A 100 W servo motor, 5000 rpm at most, needs a shaft that carries rotor, bearings and encoder. Positions are from the flange face, positive to the rear.

- Output: 8 h6, end at -25, key 3 x 3 x 12 centred at -18, M3 in the end. A seal lip runs near -1.
- Front bearing: 8 mm bore, 2.4 to 8.4, inner ring 11.5 mm across.
- Rotor core: 13 to 49, pressed on from the rear. Its bore is 8.96 mm with a flat 4.1 mm from the axis that sets its angle.
- Rear bearing: 6 mm bore, 59.8 to 65.8, then a 0.7 mm circlip.
- Encoder hub: 5 mm bore, 10 mm long, seated at 76.4.
- Loads: 68 N radial at -18, 58 N axial both ways, 0.95 N m peak.
- 100,000 a year.

C45 bar suits this shaft. The highest bending, at the front bearing, is 68 N x 23.4 mm on an 8 mm section, or 32 MPa. It is turned between centres, milled for keyway and flat, and ground on the journals and on the 8 h6 output, where the seal runs. Plain ends would give it no centres to turn on, so the M3 hole opens in a 60 degree countersink 4.5 mm across, which leaves over 4 mm of full thread, and the rear end has a 60 degree centre hole 2.12 mm across with a 1 mm pilot.

The diameters step so that each part goes on from its own end. A 10.5 mm collar between 8.4 and 13 mm stops the front bearing on one side and the rotor core on the other. Behind it a 9 mm knurl grips the core's bore by 0.04 mm, and a milled flat clocks it. The shaft then drops to 8 mm, so the core slides freely up to the knurl.

At 59.8 mm a step to 6 mm locates the rear bearing. The circlip groove, 5.7 mm across, takes outward pull. The last step, to 4.98 mm, is the hub's seat and fixes the encoder's height without shims.

The keyway is 2.98 mm wide, so the key sits tight.

The model, in build123d:

```python
"""Shaft."""

from build123d import *

LEAD_IN = 0.3
FRAME_L = 63
PITCH = {2: 0.4, 3: 0.5}
FRONT_BEARING, REAR_BEARING = (8, 19, 6, 11.5), (6, 19, 6, 10.2)
FRONT_BEARING_Z, REAR_BEARING_Z = 2.4, 59.8
JOURNAL_GRIP = 0.005
WAVE_H = 1
CLIP_GROOVE_D = 5.7
CLIP_GROOVE_W = 0.8
CORE_Z = 13
ROTOR_FLAT = 4.1
SHAFT_D, SHAFT_OUT, SHAFT_CHAMFER = 8, 25, 0.5
KEY_L = 12
KEY_Z = -18
KEYWAY_W, KEYWAY_H = 2.98, 1.8  # P9
END_THREAD, END_DRILLED = 6, 8
COLLAR_D, KNURL_D, KNURL_END_Z = 10.5, 9, 50
STUB_D, STUB_END_Z = 4.98, 86.5
END_CENTRE_D, STUB_CENTRE_D, STUB_DRILL_D, STUB_DRILLED = 4.5, 2.12, 1, 2  # centres to turn and grind on
CENTRE_SLOPE = 3 ** 0.5  # depth over radius of a 60 degree centre
SHIELD_T = 5
PAD_H = 1.5
DISC_GAP = 0.4
BASE_Z = FRAME_L + SHIELD_T + PAD_H
BASE_H = 11.1
HUB_FLANGE_T = 1.5
DISC_T = 1
DETECTOR_T = 1
SLIT_T = 0.3
BOARD_Z = BASE_Z + BASE_H
HUB_Z = BOARD_Z - DETECTOR_T - SLIT_T - DISC_GAP - DISC_T - HUB_FLANGE_T  # the shaft's shoulder, which sets the gap
UP = (Align.CENTER, Align.CENTER, Align.MIN)


def half_section(*points):
    """A closed outline of (radius, z) points, ready to revolve about z."""
    with BuildSketch(Plane.XZ) as section:
        with BuildLine():
            Polyline(*points, close=True)
        make_face()
    return section.sketch


out, collar, knurl, journal, stub = SHAFT_D / 2, COLLAR_D / 2, KNURL_D / 2, REAR_BEARING[0] / 2, STUB_D / 2
shoulder, clip, grip = FRONT_BEARING_Z + FRONT_BEARING[2], REAR_BEARING_Z + REAR_BEARING[2], JOURNAL_GRIP / 2
end_centre, stub_centre, drill = END_CENTRE_D / 2, STUB_CENTRE_D / 2, STUB_DRILL_D / 2
with BuildPart() as shaft:
    revolve(half_section(
        (0, end_centre * CENTRE_SLOPE - SHAFT_OUT), (end_centre, -SHAFT_OUT), (out - SHAFT_CHAMFER, -SHAFT_OUT), (out, SHAFT_CHAMFER - SHAFT_OUT), (out, FRONT_BEARING_Z - WAVE_H),
        (out + grip, FRONT_BEARING_Z), (out + grip, shoulder), (collar, shoulder), (collar, CORE_Z),
        (knurl, CORE_Z), (knurl, KNURL_END_Z), (out, KNURL_END_Z + 1), (out, REAR_BEARING_Z), (journal + grip, REAR_BEARING_Z),
        (journal + grip, clip), (CLIP_GROOVE_D / 2, clip), (CLIP_GROOVE_D / 2, clip + CLIP_GROOVE_W), (journal, clip + CLIP_GROOVE_W),
        (journal, HUB_Z - LEAD_IN / 2), (journal - LEAD_IN / 2, HUB_Z), (stub, HUB_Z), (stub, STUB_END_Z - LEAD_IN), (stub - LEAD_IN, STUB_END_Z),
        (stub_centre, STUB_END_Z), (drill, STUB_END_Z - (stub_centre - drill) * CENTRE_SLOPE), (drill, STUB_END_Z - STUB_DRILLED), (0, STUB_END_Z - STUB_DRILLED)), Axis.Z)
    with BuildSketch(Plane((out, 0, KEY_Z), x_dir=(0, 0, 1), z_dir=(1, 0, 0))):
        SlotOverall(KEY_L, KEYWAY_W)
    extrude(amount=-KEYWAY_H, mode=Mode.SUBTRACT)
    with Locations((ROTOR_FLAT, 0, CORE_Z)):
        Box(KNURL_D, KNURL_D, REAR_BEARING_Z - CORE_Z, align=(Align.MIN, Align.CENTER, Align.MIN), mode=Mode.SUBTRACT)
    with Locations((0, 0, -SHAFT_OUT)):
        Cylinder(3 / 2, END_THREAD, align=UP, mode=Mode.SUBTRACT)
        Cylinder((3 - PITCH[3]) / 2, END_DRILLED, align=UP, mode=Mode.SUBTRACT)

result = shaft.part
```
